- Fixed axle for the toothed idler wheel in the belt track of a panel-washing robot. The wheel turns; this part doesn't.
- Datum: the wheel's middle, on its axis.
- Two 6002 bearings (bore 15, width 9) have their outer faces at ±25. A 32 mm spacer separates their inner rings, and a 1.75 mm ring lies outside each bearing.
- A U-shaped fork holds this stack. Its cheeks are 3 thick, with inner faces at ±26.75 and a 6.6 hole on the axis. It must squeeze the rings and come off again for service.
- Beyond one cheek lies a 12 mm plate with a 6.6 slot, where the fork is fixed after the belt is tensioned.
- Belt pull: up to 560 N across the axis, shared by both bearings.
- Wash water and rain, all year.
- 100 a year.

The bearings settle the diameter at 15 mm. The length follows from the squeeze: the rings and bearings stack to 53.5 mm, so the axle is 53.2. The fork's cheeks then close on the rings and not on the axle's ends.

Each end is tapped M6, 14 deep, so one screw per side pulls a cheek inward. The outer screw can also pass through the slotted plate and fix the tension. The two drillings leave about 17 mm solid between them.

Strength is no concern. Each bearing puts 280 N on the axle 6.25 mm from a cheek, which is 1,750 N mm, or about 5 MPa on the drilled section.

It is turned from stainless 303, because a rusted seat would lock the bearings on. Half-millimetre chamfers lead them over the ends.

The model, in CadQuery:

```python
"""Idler axle, along z with one end at z = 0; the brief's datum, the wheel's middle, is at z = 26.6."""

import cadquery as cq

PITCH = {3: 0.5, 4: 0.7, 5: 0.8, 6: 1.0}
CORE = {3: 2.5, 4: 3.3, 5: 4.2, 6: 5.0}
BEARING_D = 15
SPAN = 60
FORK_W = SPAN - 0.5
FORK_T = 3
IDLER_STACK = FORK_W - 2 * FORK_T
IDLER_AXLE_L = IDLER_STACK - 0.3  # shorter than its rings, so that the fork clamps them


def tapped_bore(d, depth):
    """A blind tapped hole from the origin up z: the thread, the core drilling and the drill's point."""
    core = CORE[d]
    drilled = depth + 2.5 * PITCH[d]
    return (
        cq.Workplane("XZ")
        .polyline([
            (0, 0),
            (d / 2, 0),
            (d / 2, depth),
            (core / 2, depth),
            (core / 2, drilled),
            (0, drilled + 0.3 * core),
        ])
        .close()
        .revolve(360, (0, 0), (0, 1))
    )


bore = tapped_bore(6, 14)

result = (
    cq.Workplane("XY")
    .circle(BEARING_D / 2)
    .extrude(IDLER_AXLE_L)
    .faces("<Z or >Z")
    .edges()
    .chamfer(0.5)
    .cut(bore)
    .cut(bore.mirror("XY", (0, 0, IDLER_AXLE_L / 2)))
)
```
